Seen from behind, a gap under a mixer's handle shows the top of its valve. Design a cover for it. Datum: the flat top of the body, on the valve's axis.

- A brass nut stands out of the body: M30 × 1 male thread up to 3.3 mm, then a hexagon 27.7 mm over its corners up to 6.8 mm.
- The valve's collar, 20 mm in diameter, rises through the middle to 7 mm.
- The cover rests on the body's stainless rim, which begins at the 30 mm thread.
- The handle tips about a pivot 2 mm up. Its flat ceiling lies 9.7 mm from the pivot and leans up to 12.5 degrees to the rear; it must not touch.
- The cover comes off by hand for service.
- Brushed gold finish, splashes; 20,000 a year.

There is little height between the nut and the moving ceiling. The dome is 8 mm high and 33.5 mm in diameter, turned from 304 hollow bar so that it takes the same brushed gold finish as its surroundings.

It screws on the nut's own thread, which needs no other fastening. The thread is 4.7 mm deep, and above it a 29 mm bore clears the hexagon up to 7.2 mm, leaving a 0.8 mm roof. The 20.4 mm mouth passes the collar.

The crown has a 2.4 mm radius. With the ceiling leaning 12.5 degrees, the dome's highest point measured toward it is 9.0 mm from the pivot, so 0.7 mm is left. A square corner would leave only 0.2 mm, too little for play in the handle.

The model, in OpenSCAD:

```openscad
// Trim dome.

$fn = 96;

FINE = 1;
NUT_M = 30;
DOME_D = 33.5;
DOME_H = 8;
DOME_CROWN = 2.4;
DOME_HOLLOW = 7.2;
DOME_MOUTH = 20.4;
DOME_THREAD = 4.7;

eps = 0.01;

// Cylinder with a rounded top edge
module crowned_cylinder(d, h, r) {
    rotate_extrude()
        hull() {
            square([d / 2, h - r]);
            square([d / 2 - r, h]);
            translate([d / 2 - r, h - r])
                circle(r = r);
        }
}

// Bore that opens through the bottom face
module bore(d, depth) {
    translate([0, 0, -eps])
        cylinder(d = d, h = depth + eps);
}

difference() {
    crowned_cylinder(DOME_D, DOME_H, DOME_CROWN);
    bore(DOME_MOUTH, DOME_H + eps);
    bore(NUT_M - FINE, DOME_HOLLOW);
    bore(NUT_M, DOME_THREAD);
}
```
